The filter canister of a pool robot has an open window in each side wall, and we need what covers it. The water flows outward; leaves and sand must stay inside.

Each window is 122 mm wide, 124 mm high at one end and 94 mm at the other, with a straight sloping top. Four upright bars, 3 mm wide, cross it on the outside, at 14 and 38 mm either side of the middle. The frame is polypropylene. Its flat inner face is 131 mm wide and goes on 4 mm below the window and 7 mm above it. The two walls are mirror images.

When clogged, the cover sees 7 kPa outward. Owners rinse it with a hose. Quantity: 80,000 a year, two for each robot.

A woven polyester filter mesh, 0.5 mm thick, lets water through and rinses clean. It lies on the inside of the wall, so the pressure pushes it on to the frame and bars and not off its joint.

The outline follows the window with 3.5 mm more all round. That leaves a band for welding to the frame and still fits the flat face: the piece is 129 mm wide, about 132 mm high at one end and 100 at the other. The bars leave the mesh free spans of 21 to 25 mm, so it needs no frame of its own.

It is a flat blank with straight sides, which a steel-rule die cuts in one stroke. Turned over, the same blank fits the opposite wall, so one die serves all 80,000.

The part in OpenSCAD (millimetres):

```openscad
// Side screen.

$fn = 96;

DUCT_TOP = 114;
CAN_Y = [98, 249];
CAN_MIDDLE = (CAN_Y[0] + CAN_Y[1]) / 2;
CAN_RIM = [260, 222];  // height at the rear and at the front
MESH = 0.5;

RIM_SLOPE = (CAN_RIM[1] - CAN_RIM[0]) / (CAN_Y[1] - CAN_Y[0]);

half = 61;

function rim_z(y) = CAN_RIM[0] + RIM_SLOPE * (y - CAN_Y[0]);

// Of the rim over the floor, at a place along a wall.
function rim_height(along) = rim_z(CAN_MIDDLE + along) - DUCT_TOP;

// The outline of the screened part of a wall.
module window() {
    polygon([
        [half, 6],
        [half, rim_height(half) - 12],
        [-half, rim_height(-half) - 12],
        [-half, 6]
    ]);
}

module screen_outline() {
    offset(delta = 3.5) window();
}

linear_extrude(height = MESH) screen_outline();
```
